Turned by hand, this ring locks a burette's drive head on its valve unit and stays on the head when that is taken off. Heights count from the deck under the head: the unit has a 57 mm rim with four lugs, 9 mm wide, that reach 61 mm across from 7.5 to 9.5 mm; the head has a 40 mm foot, on which a wave washer, 51.6 x 43.5 mm and 2.4 mm high as fitted, pushes the ring up with 100 N at 10 mm; the hood below ends at -0.4 mm and the head's body begins at 12.5 mm. To unlock, it turns 50° from stop to stop, lifts 6 mm with the head, is caught there, turns back 29° and comes off. The washer may give by 0.6 mm at most, so that the head can't tilt; the ring is wiped but never steamed, and 3,000 are made a year.

The ring is wiped, but stays out of the steam, so moulded ABS will do, and it takes chrome plating well.

Its 2.2 mm lip lies on the wave washer, and four ledges hook under the lugs. Each ledge carries 25 N on about 9 x 1.7 mm, or 1.6 MPa. Beside each seat a detent stands 0.3 mm proud, so the washer has to be squeezed before the ring can turn. A ramp leads up to it when locking.

Stops end the turn at 0 and 50°. Four more blocks, 6 mm lower than the ledges, catch the lugs after the first lift, until the ring is turned back.

A short collar inside the lip centres the washer and meets the part below it after 0.6 mm, which limits the head's tilt.

The ledges would be undercuts. Openings in the lip, hidden under the head, let the mould's cavity reach through to form them, so no side cores are needed.

The model, in CadQuery:

```python
"""Ring. Its heights count from its lower edge, 0.2 mm above the deck; only SOCKET_TOP and RING_AT count from a level 18 mm below the deck."""

import cadquery as cq

WALL = 2
SOCKET_TOP = 27.5
DECK_R = 28.5
RING_R = 33.3
RING_AT = 18.2
RING_H = 12
RING_LIP = 2.2
RING_BORE = 30.7
TRACK_R = DECK_R + 0.2
LUG_W = 9
LUG_T = 2
LUGS = 4
LOCK_TURN = 50
LOCK_STEP = 6
DETENT = 0.3
RAMP_L = 6
CATCH_AT = 42
CATCH_W = 10.4
LEDGE = SOCKET_TOP - LUG_T - RING_AT
FOOT_R = 20
WAVE_BORE = 43.5
WAVE_H = 2.4
WAVE_TRAVEL = 0.6


def turned(*points):
    """A solid of revolution about Z through (radius, height)."""
    return cq.Workplane("XZ").polyline(points).close().revolve(360, (0, 0, 0), (0, 1, 0))


def track_rect(turn, off, width, z):
    """A rectangle across the track, turned about Z and set off sideways."""
    return (
        cq.Workplane("XY")
        .transformed(offset=(0, 0, z), rotate=(0, 0, turn))
        .center(TRACK_R, off)
        .rect(8, width)
    )


def ring_windows():
    """Openings in the ring's lip for one lug, hidden under the head, through which the ledges are moulded."""
    ledge, catch = LEDGE - 1, LEDGE - LOCK_STEP
    return (
        track_rect(0, RAMP_L / 2, LUG_W + RAMP_L, ledge)
        .extrude(RING_H - ledge, taper=-1)
        .union(track_rect(CATCH_AT, 0, CATCH_W, catch).extrude(RING_H - catch, taper=-1))
        .intersect(turned((TRACK_R + 0.12, 0), (RING_BORE + 0.15, 0), (RING_BORE + 0.4, RING_H), (TRACK_R, RING_H)))
    )


under, half = RING_H - RING_LIP, LUG_W / 2
collar = under - WAVE_H + WAVE_TRAVEL  # pilots the wave washer, and stops the head from tilting onto the unit's glass cylinder, which stands inside it

# ramp, detent and seat of a lug
track = (
    cq.Workplane("YZ")
    .polyline([
        (-half - 0.5, LEDGE - WALL),
        (half + RAMP_L, LEDGE - WALL),
        (half + RAMP_L, LEDGE - 0.7),
        (half + 1.8, LEDGE + DETENT),
        (half + 1.3, LEDGE + DETENT),
        (half, LEDGE),
        (-half - 0.5, LEDGE),
    ])
    .close()
    .extrude(RING_R)
)
# catches the lug after the first step
track = track.union(
    cq.Workplane("XY")
    .box(RING_R - FOOT_R, CATCH_W, LEDGE - LOCK_STEP, centered=(False, True, False))
    .translate((FOOT_R, 0, 0))
    .rotate((0, 0, 0), (0, 0, 1), CATCH_AT)
)
# a stop at each end of the turn
for turn, s in ((0, -1), (LOCK_TURN, 1)):
    track = track.union(track_rect(turn, s * (half + 0.8), 1.6, under).extrude(-under, taper=0.52))
track = track.intersect(
    turned((TRACK_R + 0.12, 0), (RING_BORE + 1, 0), (RING_BORE + 1, RING_H), (TRACK_R, RING_H))
)

ring = (
    turned(
        (RING_BORE + 0.1, 0),
        (RING_R + 0.05, 0),
        (RING_R - 0.1, RING_H),
        (FOOT_R + 0.25, RING_H),
        (FOOT_R + 0.2, collar),
        (WAVE_BORE / 2 - 0.2, collar),
        (WAVE_BORE / 2 - 0.15, under),
        (RING_BORE, under),
    )
    .faces(">Z")
    .edges(cq.selectors.RadiusNthSelector(-1))
    .fillet(1)
)
windows = ring_windows()
for i in range(LUGS):
    ring = ring.cut(windows.rotate((0, 0, 0), (0, 0, 1), i * 360 / LUGS))
for i in range(LUGS):
    ring = ring.union(track.rotate((0, 0, 0), (0, 0, 1), i * 360 / LUGS))

result = ring
```
